- Seat of a spring-loaded plate valve in a plunger pump; 30,000 a year.
- Datum: the flat floor of its pocket, an 18 mm bore. The seat must seal in that bore.
- A hardened plate, 13 mm across, closes on a face 6.2 mm above the floor.
- A plastic cage stands on the seat at 4 mm. Its 14 mm bore surrounds the seat's upper end. Four hooks at its foot, 1.2 mm high and 13.2 mm across their tips, must snap onto the seat so that the valve handles as one unit.
- Load: 250 bar on the shut valve, 1,450 closings a minute.
- Flow: 0.29 L/s at peak, through the middle.
- Clean water to 50 °C.

The plate hammers this face 1,450 times a minute, and both stand in water, so I turn the seat from 420 stainless and harden it.

A 10.5 mm bore passes the peak flow at 3.3 m/s. It leaves a ring from 10.5 to 13 mm under the plate. At 250 bar the plate presses with 3.3 kN, or 72 MPa on that ring.

The 17.9 mm base has a groove for a 15 x 1.5 mm O-ring, squeezed 20 % against the pocket. Its top forms the shoulder for the cage at 4 mm. Above it the neck is 13.1 mm, just inside the hooks, and then steps out to a 13.9 mm bead under the sealing face. The hooks spring over the bead and sit beneath it. A small chamfer on the bead starts them.

CAD program (CadQuery, mm):

```python
"""Valve seat."""

import cadquery as cq

SEAT_BASE = 4
SEAT_D = 18
VALVE_BORE = 10.5
SEAT_L, BEAD_D, HOOK_D, HOOK_H = 6.2, 13.9, 13.2, 1.2  # the cage's four hooks snap under the seat's bead
CHAMFER = 0.3

bore_r = VALVE_BORE / 2
seat_r = (SEAT_D - 0.1) / 2
groove_r = 15.6 / 2
neck_r = (HOOK_D - 0.1) / 2
bead_r = BEAD_D / 2
bead_z = SEAT_BASE + HOOK_H + 0.1

result = (
    cq.Workplane("XZ")
    .polyline([
        (bore_r, 0),
        (seat_r - CHAMFER, 0),
        (seat_r, CHAMFER),
        (seat_r, 1),
        (groove_r, 1),
        (groove_r, 3),
        (seat_r, 3),
        (seat_r, SEAT_BASE),
        (neck_r, SEAT_BASE),
        (neck_r, bead_z),
        (bead_r, bead_z),
        (bead_r, SEAT_L - CHAMFER),
        (bead_r - CHAMFER, SEAT_L),
        (bore_r, SEAT_L),
    ])
    .close()
    .revolve(360, (0, 0, 0), (0, 1, 0))
)
```
